In the drive unit of a driverless forklift, this part holds the wheel-side bearing and oil seal of the axle, and closes the gear case there. From the tyre's middle plane towards the case: the shaft's 112 mm flange ends at -12 mm, the cup of an 80 mm taper roller bearing has its back at 4 with a 1 mm shim behind it (chosen at assembly, to set the bevel gears' backlash), the wheel's rim (192 mm inside) ends at 50, and the case's face is at 60, with a 170 mm bore and six M8 threads on a 188 mm circle. The seal is 45 x 62 x 8 mm, the bearing passes on about 17 kN radially, oil stands inside, and 200 are needed a year.

The bearing belongs near the tyre's middle, but the case ends 60 mm away. The part is therefore a nose that reaches into the dished wheel, turned from C45 because every working surface is round and concentric.

The nose is 100 mm across, with 10 mm of wall round the bearing. It ends at -9, 3 mm short of the turning shaft flange. A cone widens it to a 208 mm flange, 7 mm thick, which clears the wheel's rim by 3 mm. Countersunk screws keep their heads out of that gap. Their countersinks stop 1 mm from the flange's edge; in a 206 mm flange they would stop only 0.04 mm from it and break through.

A 169.9 mm spigot centres the part in the case, and flange sealant on the case's face keeps the oil in. The bearing seat is 79.97 mm, a light press fit, and its shoulder at 3 leaves room for the 1 mm shim. The 62 mm seal bore continues in line from the same end, so seal and bearing share one axis.

A plain shoulder, bored 62 mm like the seal's seat, would hide the whole back of the cup, whose own bore is about 65 mm, and a puller would find no hold when the shim or the bearing is changed. The shoulder therefore has a recess 70 mm across and 3 mm deep, from 3 back to 0, so that the jaws reach behind shim and cup. The seal keeps its 8 mm of bore.

CAD program (OpenSCAD, mm):

```openscad
/* Axle carrier. Holds the large bearing and the seal inside the dished wheel. */

$fn = 96;
eps = 0.01;

CLEAR_M8 = 9;
TIGHT = 0.03;
CROWN_SHIM = 1;

DRUM_X = 60;
DRUM_R = 103;
DRUM_BORE = 170;
COVER_SCREWS = [94, 6, 30];  // ring radius, count, start angle
CARRIER_RIM = 7;
CARRIER_R = DRUM_R + 1;  // the flange keeps 1 mm of edge outside its countersinks
PULLER_RECESS = [70, 3];  // in the shoulder: a puller's jaws reach behind shim and cup
AXLE_BEARING = [40, 80, 24.75, 19];
FLANGE_X = -12;
INNER_BEARING_X = 4;  // the wheel is dished, so that the large bearing stands nearly over the middle of the tyre
HUB_X = INNER_BEARING_X + AXLE_BEARING[2];

x = DRUM_X;
nose = FLANGE_X + 3;
seat = (AXLE_BEARING[1] - TIGHT) / 2;
shoulder = INNER_BEARING_X - CROWN_SHIM;

module ring(radius, count, start = 0) {
    for (k = [0 : count - 1])
        rotate([0, 0, start + 360 * k / count])
            translate([radius, 0, 0])
                children();
}

// Through hole with its countersink at the bottom, opening downwards
module countersunk(m, clear, depth) {
    translate([0, 0, -eps]) {
        cylinder(d = clear, h = depth + 2 * eps);
        cylinder(r1 = 1.12 * m + eps, r2 = clear / 2, h = 1.12 * m - clear / 2 + eps);
    }
}

module carrier() {
    difference() {
        // half section of (radius, z) corners
        rotate_extrude($fn = 240)
            polygon([
                [31.5, nose],
                [49, nose],
                [50, nose + 1],
                [50, 30],
                [83, x - CARRIER_RIM - 5],
                [83, x - CARRIER_RIM],
                [CARRIER_R, x - CARRIER_RIM],
                [CARRIER_R, x],
                [DRUM_BORE / 2 - 0.05, x],
                [DRUM_BORE / 2 - 0.05, x + 4],
                [DRUM_BORE / 2 - 1, x + 5],
                [60, x + 5],
                [41, x - 14],
                [41, HUB_X],
                [seat, HUB_X - 3],
                [seat, shoulder],
                [PULLER_RECESS[0] / 2, shoulder],
                [PULLER_RECESS[0] / 2, shoulder - PULLER_RECESS[1]],
                [31, shoulder - PULLER_RECESS[1]],
                [31, nose + 1]
            ]);

        translate([0, 0, x - CARRIER_RIM])
            ring(COVER_SCREWS[0], COVER_SCREWS[1], COVER_SCREWS[2])
                countersunk(8, CLEAR_M8, CARRIER_RIM);
    }
}

carrier();
```
